Two sheet-steel side frames of a roller conveyor stand 380 mm apart, and this part holds them parallel and square under the rollers. Each frame has two 9 mm holes, one 14 mm above and one 14 mm below the part's middle height; measured from the conveyor's middle, a cable duct 60 mm wide and 24 mm high passes at 100 mm with its top at that middle height and is to hang from the part by an M4 screw, and at 158 mm a belt tray stands on it on a spacer 18 mm across with an M6 screw. Somebody leaning with 150 N on a post of the far frame, 222 mm higher up, puts up to 33 N·m on it; 400 are needed a year.

I saw it from 50 × 20 mm aluminium flat bar, 380 mm long. The bar's width and thickness are used as they come, and aluminium taps easily in the ends. Each end has two M8 threads, 17 mm deep and 28 mm apart, so the joint resists turning. With 33 N·m the upper screw pulls about 0.85 kN over the 39 mm to the lower edge.

The duct passes through a notch milled from below, 62 mm wide and 25 mm deep. That leaves 1 mm each side and 1 mm under the duct. The 25 mm of height that remain above it are the weakest section: 33 N·m / 2,083 mm³ = 16 MPa, or about 18 where the M4 thread cuts into it, far below what the alloy takes. The duct's M4 thread goes up from the notch's roof, and the tray's M6 thread goes down from the top edge.

The part in FreeCAD (millimetres):

```python
"""Cross tie."""

import FreeCAD as App
import Part
from FreeCAD import Vector

PITCH = {2: 0.4, 3: 0.5, 4: 0.7, 5: 0.8, 6: 1, 8: 1.25, 10: 1.5, 12: 1.75, 16: 2, 20: 2.5}
POINT = 0.3  # length of a 118 degree drill point, in diameters
UP, DOWN = Vector(0, 0, 1), Vector(0, 0, -1)
WEB_Y = 190
TIE = (20, 50)
TIE_BOLTS = (-14, 14)
BELT_TRAY_Y = 158
DUCT = (60, 24, 1)
DUCT_Y = 100


def tapped(at, along, m, thread):
    """A blind tapped hole."""
    d = m - PITCH[m]
    depth = thread + 2 * PITCH[m]
    mouth = Part.makeCylinder(m / 2, thread + 0.1, at - along * 0.1, along)
    drill = Part.makeCylinder(d / 2, depth, at, along)
    point = Part.makeCone(d / 2, 0, POINT * d, at + along * depth, along)
    return mouth.multiFuse([drill, point])


TIE_LENGTH = 2 * WEB_Y


def cross_bar_holes(length):
    return [tapped(Vector(0, side * length / 2, z), Vector(0, -side, 0), 8, 17)
            for side in (-1, 1) for z in TIE_BOLTS]


TIE_NOTCH = DUCT[0] + 2


def tie_holes():
    return cross_bar_holes(TIE_LENGTH) + [
        tapped(Vector(0, DUCT_Y, 0), UP, 4, 9),
        tapped(Vector(0, BELT_TRAY_Y, TIE[1] / 2), DOWN, 6, 17),
    ]


def make_tie():
    tie = Part.makeBox(TIE[0], TIE_LENGTH, TIE[1], Vector(-TIE[0] / 2, -TIE_LENGTH / 2, -TIE[1] / 2))
    notch = Part.makeBox(TIE[0], TIE_NOTCH, TIE[1], Vector(-TIE[0] / 2, DUCT_Y - TIE_NOTCH / 2, -TIE[1]))
    tie = tie.cut(notch)
    for hole in tie_holes():
        tie = tie.cut(hole)
    return tie.removeSplitter()


result = make_tie()
Part.show(result)
```
